This part lets a prosthetic hook flex at the wrist and lock at 0, 30 and 50 degrees. All positions are from the flexion axis. It turns on a 5 mm pin in a fork with a 17.2 mm gap. A fixed 3 mm pin, 6.5 mm from the axis on the forearm side, must end its travel at 0 and 50 degrees.

A sprung catch with a 2 mm round tooth comes in radially from the side, 57 degrees from the hook's direction at zero flexion, and reaches in to 10 mm from the axis. The hook has a 1/2-20 UNF stud, 10 mm long, whose shoulder rests 22 mm out; an M3 set screw 4.5 mm below that face enters a slot in the stud, on the side away from the catch. The hook flexes toward that side. Hook load and cable together put up to 3 N m on the locked joint. Yearly need: two.

At 3 N m the catch's tooth pushes with 3 / 0.011 = 273 N in a small hole, and the large stud thread leaves thin walls, so I mill this from 7075-T6 and anodise it.

The body is a 24 mm drum, 17 mm wide, with 0.1 mm of play on each side in the fork. Three radial holes of 2.3 mm, 2.5 mm deep, take the tooth, which enters by 2 mm: 273 / (2 x 2) = 68 MPa. They lie at the three lock angles. At the hole for 0 degrees the neck's flank stands up to 12.12 mm from the axis, so a cut from the drum's 12 mm would leave a skin up to 0.12 mm thick over part of the hole, which would keep the tooth out. The cuts therefore start 12.5 mm from the axis, with their floor at 9.5 mm.

A curved slot, 3.2 mm wide at 6.5 mm radius, runs round the fixed pin and ends the travel. It lies on the side away from the catch holes, so the two never meet.

A 17 mm square neck rises from the drum to the stud's face at 22 mm. The wall outside the thread is 2.15 mm at its thinnest, except at the mouth, where the 1 mm chamfers narrow it to 1.15 mm. The thread is 12 mm deep for the 10 mm stud, and its core hole still leaves about 5 mm of metal over the pivot bore.

The part in CadQuery (millimetres):

```python
"""Wrist swivel."""

import math
import cadquery as cq


def polar(radius, *angles):
    return [(radius * math.cos(math.radians(a)), radius * math.sin(math.radians(a))) for a in angles]


FLEXION_LOCKS = (0, 30, 50)
SWIVEL_W = 17
SWIVEL_R = 12
SWIVEL_L = 22
SWIVEL_STOP_R = 6.5
CATCH_ANGLE = 147
STUD_D, STUD_PITCH = 12.7, 1.27  # 1/2-20 UNF terminal device stud
STUD_SCREW_Z = -4.5


def arc_slot(radius, start, end, width):
    """The closed outline of a round-ended slot along an arc, on the XZ plane."""
    angles = (start, (start + end) / 2, end)
    outer = polar(radius + width / 2, *angles)
    inner = polar(radius - width / 2, *angles)
    return (
        cq.Workplane("XZ")
        .moveTo(*outer[0])
        .threePointArc(outer[1], outer[2])
        .tangentArcPoint(inner[2], relative=False)
        .threePointArc(inner[1], inner[0])
        .tangentArcPoint(outer[0], relative=False)
        .close()
    )


half = SWIVEL_W / 2

drum = cq.Workplane("XZ").circle(SWIVEL_R).extrude(half, both=True)
neck = (
    cq.Workplane("XZ")
    .polyline([
        (-half, 0), (half, 0), (half + 2.1, 5.6), (half, 9.5),
        (half, SWIVEL_L), (-half, SWIVEL_L), (-half, 9.5), (-half - 2.1, 5.6),
    ])
    .close()
    .extrude(half, both=True)
    .edges("|Y")
    .edges(cq.selectors.BoxSelector((-half - 1, -1, 9), (half + 1, 1, 10)))
    .fillet(6)
    .edges("|Y and >Z")
    .chamfer(1)
)
swivel = drum.union(neck)

stop_slot = arc_slot(SWIVEL_STOP_R, 270.7, 269.3 + FLEXION_LOCKS[-1], 3.2).extrude(half, both=True)
pivot = cq.Workplane("XZ").circle(5.1 / 2).extrude(half, both=True)
swivel = swivel.cut(stop_slot).cut(pivot)

# from outside the neck's flank, which stands 0.12 proud of the drum here
catch = cq.Workplane("XY", origin=(0, 0, SWIVEL_R + 0.5)).circle(2.3 / 2).extrude(-3)
for a in FLEXION_LOCKS:
    swivel = swivel.cut(catch.rotate((0, 0, 0), (0, 1, 0), 90 - CATCH_ANGLE - a))

# A blind thread's core runs two pitches deeper.
swivel = (
    swivel.faces(">Z")
    .workplane(origin=(0, 0, SWIVEL_L))
    .cboreHole(STUD_D - STUD_PITCH, STUD_D, 12, depth=12 + 2 * STUD_PITCH)
)

stud_screw = cq.Workplane("YZ", origin=(half, 0, SWIVEL_L + STUD_SCREW_Z)).circle(3 / 2).extrude(-3)
result = swivel.cut(stud_screw)
```
